- A soft face between a metal jaw and a glass sleeve, 3 mm in diameter.
- The jaw's face is 14 mm wide and 3 mm high, and the pad is glued to it. The sleeve's axis lies level with the middle of that face.
- The jaw slides on a ledge at the lower edge of its face; the pad must not rub there.
- When the jaw meets its stop, 1.15 mm is left between its face and the sleeve. The pad must hold the sleeve still in that gap, and spring back each time.
- UV glue is cured beside it with light of 365 nm.
- Quantity: 30 a year.

With a fixed gap of 1.15 mm, the pad's thickness sets the squeeze, and the rubber's hardness sets how firmly that grips. The sheet is solid rubber of 60 Shore A, a common grade. Sheet of 1.5 mm is squeezed by 0.35, or 23 %. That takes up small errors in sleeve and jaw, and is mild enough for rubber to recover from.

EPDM stands up to ultraviolet light, which this pad gets with every joint.

The pad is as wide as the jaw, 14 mm, so it supports the glass along the whole clamp. It is 2.8 high on a 3 mm face. That leaves 0.1 mm above the ledge, so it doesn't drag while the jaw slides up to the sleeve. Before the jaw meets its stop, it does. Solid rubber keeps its volume, and the round glass, sunk 0.35 deep, displaces 0.46 mm² of the pad's section. Half of that goes down, and over 1.5 mm of thickness it makes a bulge of 0.15 mm on average. So the pad as drawn misses this need. It must be cut 2.2 high: that leaves 0.4 mm above the ledge, and still covers the 1.9 mm over which the glass sinks in.

It is a plain rectangle, cut from sheet on the laser. At 30 a year a cutting die would not pay.

CAD program (CadQuery, mm):

```python
"""Jaw pad. Squeezed by 23 % at the end of the jaw's stroke. Drawn lying flat: z = 0 is the glued face, and its height on the jaw runs along Y"""

import cadquery as cq

SLEEVE_D = 3
PEDESTAL_W = 14
JAW_PAD_T = 1.5

result = cq.Workplane("XY").box(
    PEDESTAL_W, 2 * (SLEEVE_D / 2 - 0.1), JAW_PAD_T, centered=(True, True, False)
)
```
